A surgeon's console stands on a U-shaped steel plate, 10 mm thick, whose two legs reach forward on either side of the pedals. Each leg needs a beam under it.
- Datum: x toward the surgeon from the console's origin, y sideways, z up from the floor.
- The plate's underside is at z = 150.
- The pedal tray's side walls stand at y = ±310, up to z = 120, and are carried by the beams.
- Castors at x = −385 and 415, y = ±466 sweep a radius of 98 mm.
- Feet and cleaning need at least 40 mm under the beam.
- Bending: 200 N m in each beam when the surgeon leans on the armrest.
- Plate, tray and beams become one frame, coated together.
- Ribbed plastic plugs, pressed in after coating, close a hollow beam's ends and cover their sawn edges.
- 80 a year.

The plate alone is too limp. A leg about 187 mm wide and 10 thick has a second moment of some 15,600 mm⁴. A standard box tube of 100 x 50 x 3 mm on edge has 1.08 million, about seventy times as much. At 200 N m its stress is 200,000 / 21,700 = 9 MPa, so it is there for stiffness.

The tube also fits the gap. With one face against the tray at y = 310, the other lies at 360, 8 mm short of the castors' sweep. Its 100 mm of height leaves 50 mm above the floor and gives the tray's walls a tall face to be welded to.

Mild steel S235 welds to plate and tray without trouble. The part is just a length of 904 mm, sawn square at both ends, with no holes to weaken it.

The part in CadQuery (millimetres):

```python
"""Sill, drawn along X from its rear end at x = 0, with its middle on y = z = 0.
In the console that end stands at x = -467, and the middle at y = 335 or -335 and z = 100."""

import cadquery as cq

long = 437 - -467
wide = 50
high = 100
wall = 3

tube = cq.Workplane("YZ").rect(wide, high).extrude(long).edges("|X").fillet(1.5 * wall)
bore = (
    cq.Workplane("YZ")
    .rect(wide - 2 * wall, high - 2 * wall)
    .extrude(long)
    .edges("|X")
    .fillet(0.5 * wall)
)

result = tube.cut(bore)
```
